The last axis of a robot has its servo motor and strain-wave reducer in line, and this part joins and centres them in the wrist. Count forward from the motor's mounting face. The motor has a 30 mm pilot, 2.5 mm long, and four M4 clearance holes on a 46 mm circle. The wrist body offers a 64 mm bore, ending in a flat face at 17 mm. The reducer's 79 mm flange must seat at 20 mm so that the motor's shaft enters it fully; its 56 mm body reaches 11 mm back from there, and its turning input hub, 16 mm across, 14.5 mm. Eight M3 screws on a 72 mm circle clamp the reducer to the wrist body through this part. On the motor's side, two posts for a cable clamp, 25 mm apart and 24 mm to one side of the axis, and an earth lug opposite them need M4 threads. A 3 mm gauge pin, which sets the axis's zero, must pass freely from the reducer's flange into the wrist body. It lies on the 72 mm circle midway between two screws, straight below the axis when the posts, seen from the motor's side, stand to the right. Peak torque is 33 N m; 400 a year.

Three parts must share one axis, and all their seats are round, so the flange is turned. In 6061 aluminium it adds little weight at the wrist.

Outside, a 63.96 mm spigot fills the wrist's bore over 17 mm. A 3 mm lip, 79 mm across, then lies between the wrist's face and the reducer's flange. The lip makes up the difference from 17 to 20 mm and is clamped by the eight screws, so torque passes by friction and the flange needs no screws of its own. A ninth hole in the lip, 3.4 mm wide, lets the gauge pin through.

In front, a 56 mm recess 12 mm deep takes the reducer's body with 1 mm to spare. Behind, a 3 mm recess centres the motor's pilot. The floor between is 8 mm thick at the motor's screws, and a 20 mm hole lets the shaft and the reducer's input hub through, with 2 mm of room round the hub.

All M4 threads are cut from the motor's side, so the motor, posts and earth lug go on before the unit slides into the wrist.

CAD program (CadQuery, mm):

```python
"""J6 motor flange."""

import math
import cadquery as cq

FIT = 0.04  # a pilot is so much smaller than its H7 bore
LEAD = 0.6  # lead-in chamfer
PITCH = {3: 0.5, 4: 0.7, 5: 0.8, 6: 1.0, 8: 1.25, 10: 1.5, 12: 1.5, 36: 1.5}  # M12 and M36 are fine threads
CLEAR = {3: 3.4, 4: 4.5, 5: 5.5, 6: 6.6, 8: 9, 10: 11}
MOTOR_PILOT = 30
MOTOR_PCD = 46
R6_BODY = 56
R6_FLANGE = 79
R6_FLANGE_TO = 19
R6_LENGTH = 30
R6_PCD = 72
R6_COUNT = 8
WRIST_CLAMP_PITCH = 25
J6_EARTH = (26.5, 0)
WRIST_CLAMP_Y = -24
NOSE_X = 96
J6_OUT_X = 118
J6_MOTOR_X = 79
NOSE_BORE = 64


def polar(r, angle):
    return r * math.cos(math.radians(angle)), r * math.sin(math.radians(angle))


def circle(pcd, count, start=0):
    return [polar(pcd / 2, start + 360 * k / count) for k in range(count)]


def drills(z, points, d, depth):
    """What holes take away."""
    return cq.Workplane("XY", origin=(0, 0, z)).pushPoints(points).circle(d / 2).extrude(depth)


J6_ZERO = (0, -R6_PCD / 2)  # place of the gauge pin that sets the axis's zero; it passes this flange freely

J6_SEAT = J6_OUT_X - R6_FLANGE_TO - J6_MOTOR_X
J6_FLOOR = J6_OUT_X - R6_LENGTH - J6_MOTOR_X - 1
J6_FLANGE_PROFILE = [
    (10, 3),
    (MOTOR_PILOT / 2, 3),
    (MOTOR_PILOT / 2, 0),
    ((NOSE_BORE - FIT) / 2, 0),
    ((NOSE_BORE - FIT) / 2, NOSE_X - J6_MOTOR_X),
    (R6_FLANGE / 2, NOSE_X - J6_MOTOR_X),
    (R6_FLANGE / 2, J6_SEAT),
    (R6_BODY / 2, J6_SEAT),
    (R6_BODY / 2, J6_FLOOR),
    (10, J6_FLOOR),
]
J6_POSTS = [(WRIST_CLAMP_Y, way * WRIST_CLAMP_PITCH / 2) for way in (1, -1)]

flange = (
    cq.Workplane("XZ")
    .polyline(J6_FLANGE_PROFILE)
    .close()
    .revolve(360, (0, 0, 0), (0, 1, 0))
    .faces("<Z").edges(cq.selectors.RadiusNthSelector(0)).chamfer(0.4)
    .faces("<Z").edges(cq.selectors.RadiusNthSelector(-1)).chamfer(LEAD)
    .faces(">Z").edges(cq.selectors.RadiusNthSelector(0)).chamfer(LEAD)
)

case_holes = circle(R6_PCD, R6_COUNT, 180 / R6_COUNT)
flange = flange.cut(drills(NOSE_X - J6_MOTOR_X, [*case_holes, J6_ZERO], CLEAR[3], J6_SEAT - NOSE_X + J6_MOTOR_X))

# A thread stands at its major diameter, over its tapping drill.
motor_holes = circle(MOTOR_PCD, 4, 45)
tapped = [*motor_holes, J6_EARTH, *J6_POSTS]
depth = J6_FLOOR + 1.5
result = (
    flange
    .cut(drills(0, tapped, 4, depth))
    .cut(drills(0, tapped, 4 - PITCH[4], depth + 2 * PITCH[4]))
)
```
